Four upright posts join the floor frame and the roof frame of a container for electrical test equipment. Heights are above ground; widths are from the post's outer vertical edge.

- It stands between two corner fittings, from 105 to 1,995 mm. Each offers a face of 160 x 130 mm that projects 5 mm beyond the post's two outer faces.
- On the container's long side, a transom 50 mm deep and a wall end against the post at 155 mm.
- On the container's end, transoms 60 mm deep end against it at 125 mm.
- A 15 kg door hangs at the end, on hinges at 1,238 and 1,858 mm.
- A person of 100 kg may stand on the roof above it.
- The container weighs 3,600 kg and may be lifted by its four upper corner fittings.
- Rain and road spray reach it.
- Yearly need: 160.

The post has to offer a closing face to two bays of different depth, and its outline of 155 x 125 mm is no stock tube. So it is one 4 mm mild steel sheet, laser cut and folded three times, 1,890 mm long.

The two outer legs form the container's corner. Each ends in a lip turned inward: 50 mm on the long side and 60 mm on the end. These are the depths of the transoms, so each transom's end meets steel over all but the bend's 8 mm radius and can be welded all round.

The back stays open between the lips. That leaves the inside within reach for welding and painting.

Strength does not decide the thickness. The section has about 1,480 mm², and a 100 kg person puts 981 / 1,480 = 0.7 MPa on it. Lifting loads it more: if two opposite posts take the whole container, each carries 3,600 x 9.81 / 2 = 17,700 N, or 12 MPa. Mild steel S235 yields at 235 MPa, which leaves ample room for jerks and for a pull beside the section's centre. The 4 mm gives the welds of fittings, transoms and door hinges a sound base.

The part in FreeCAD (millimetres):

```python
"""Corner post. Its outer corner is the Z axis, and z = 0 is its mid-height, 1,050 above the ground. Mild steel S235, painted"""

import FreeCAD as App
import Part
from FreeCAD import Vector

LENGTH, WIDTH, HEIGHT = 4000, 2100, 2100
PROUD = 5  # the corner fittings stand beyond the frame
SKIN_X, SKIN_Y = LENGTH / 2 - PROUD, WIDTH / 2 - PROUD
FITTING_X, FITTING_Y, FITTING_Z = 160, 130, 105
BAY_X, BAY_Y = LENGTH / 2 - FITTING_X, WIDTH / 2 - FITTING_Y  # half the room between the posts
POST_T = 4
TUBE = 50
END_TUBE = 60


def fillet_corners(shape, corners, radius):
    """Round the upright edges whose middles are at the corners."""
    edges = [e for e in shape.Edges if any((e.CenterOfMass - c).Length < 1e-4 for c in corners)]
    return shape.makeFillet(radius, edges)


x, y = BAY_X - SKIN_X, BAY_Y - SKIN_Y
length = HEIGHT - 2 * FITTING_Z

# The two sides of the folded sheet, at mid-height
outer = [Vector(x, -TUBE, 0), Vector(x, 0, 0), Vector(0, 0, 0), Vector(0, y, 0), Vector(-END_TUBE, y, 0)]
inner = [
    Vector(x + POST_T, -TUBE, 0),
    Vector(x + POST_T, -POST_T, 0),
    Vector(-POST_T, -POST_T, 0),
    Vector(-POST_T, y + POST_T, 0),
    Vector(-END_TUBE, y + POST_T, 0),
]

profile = Part.Face(Part.makePolygon(inner + outer[::-1] + inner[:1]))
profile.translate(Vector(0, 0, -length / 2))
post = profile.extrude(Vector(0, 0, length))

# The inside radius is the sheet's thickness
post = fillet_corners(post, outer[1:-1], 2 * POST_T)
post = fillet_corners(post, inner[1:-1], POST_T)

result = post
Part.show(result)
```
